Design the thumb piece for a small steel latch on a fishing reel's crank. Pressing it toward the crank axis frees the gear-change button.

Heights are from the crank axis along the latch's stem; depths are from the stem's inner face, outward positive.
- Stem: 6 mm wide and 1.5 mm thick, ending at height 17.3. From 15.3 it widens to 7.2 mm at 16.7, then narrows again.
- Cover beside it: its end face is at height 13.5 and 7 mm wide at the inner end, at 13.25 and 6 mm wide at the outer, with corners that fall away on both sides; it runs from depth −4.9 to +8.1.
- To free the button surely, the latch must be able to go at least 0.3 mm inward past its rest position.
- Thumb force up to 30 N, with wet or gloved hands.
- Salt spray, sun, fresh-water rinse.
- The tab must not come off the stem. 3,000 a year.

A thumb piece that must never leave its stem is best moulded onto it. I use PA6-GF30, and the stem's widened end locks into the plastic with 0.6 mm on each side. Slides in the mould close round the steel.

The underside is at height 14.0. That leaves 0.5 mm to the cover, enough for the 0.3 mm of overtravel with 0.2 mm to spare.

The tab is 11 mm wide, at least 2 mm more on each side than the flat of the cover's end face, to give the thumb room, and 12.7 mm deep, from −4.6 to +8.1, so it ends flush with the cover's outer face. It is about 5 mm high over the stem and slopes to about 2 mm at the outer end. About 1 mm of plastic covers the steel's tip.

A 30 N push lands on the stem's end, 6 × 1.5 mm, at about 3.3 MPa. The sides have 3° of draft, and the upper edges are rounded by 1.2 mm for the thumb.

The model, in CadQuery:

```python
"""Latch tab. Moulded over the latch plate's dovetailed stem."""

import cadquery as cq

ARM_Z = 51
ARM_T = 4
SHROUD_H = 13
SHROUD_TOP = 13.5
TAB_W = 11
TAB_H = 5
CRANK_TIP_Z = 59.7
LATCH_T, LATCH_STEM_W, LATCH_PLAY, LATCH_SPARE = 1.5, 6, 0.2, 0.3
ARM_TOP_Z = ARM_Z + ARM_T
LATCH_Z = CRANK_TIP_Z + LATCH_PLAY

base, back, front = SHROUD_TOP + LATCH_SPARE + LATCH_PLAY, ARM_TOP_Z + 0.3 - LATCH_Z, ARM_TOP_Z + SHROUD_H - LATCH_Z

# Side profile: a thumb rest that rises towards the back
profile = (
    cq.Workplane("ZY")
    .polyline([(back - 1, base), (front + 1, base), (front + 1, base + 1.8), (front - 4, base + 2.6),
               (back + 5.1, base + TAB_H + 0.3), (back - 1, base + 3.8)])
    .close()
    .extrude(TAB_W, both=True)
    .edges(cq.selectors.NearestToPointSelector((0, base + 2.6, front - 4))).fillet(8)
    .edges(cq.selectors.NearestToPointSelector((0, base + TAB_H + 0.3, back + 5.1))).fillet(4)
)

tab = (
    cq.Workplane("ZX", origin=(0, base, (back + front) / 2))
    .placeSketch(cq.Sketch().rect(front - back, TAB_W).vertices().fillet(3))
    .extrude(TAB_H + 1, taper=3)
    .intersect(profile)
)

# Round the rim of the top, but not the seams that cross it
tab = (
    tab.faces().filter(lambda f: f.normalAt().y > 0.5)
    .edges().filter(lambda e: abs(e.Center().x) > 1 or not back + 1 < e.Center().z < front - 1)
    .fillet(1.2)
)

# The latch plate's dovetailed stem
stem, top, shoulder = LATCH_STEM_W / 2, SHROUD_TOP + 3.8, 6.5
latch_stem = (
    cq.Workplane("XY")
    .polyline([(stem, shoulder), (stem, top - 2), (stem + 0.6, top - 0.6), (stem, top),
               (-stem, top), (-stem - 0.6, top - 0.6), (-stem, top - 2), (-stem, shoulder)])
    .close()
    .extrude(LATCH_T)
)

result = tab.cut(latch_stem)
```
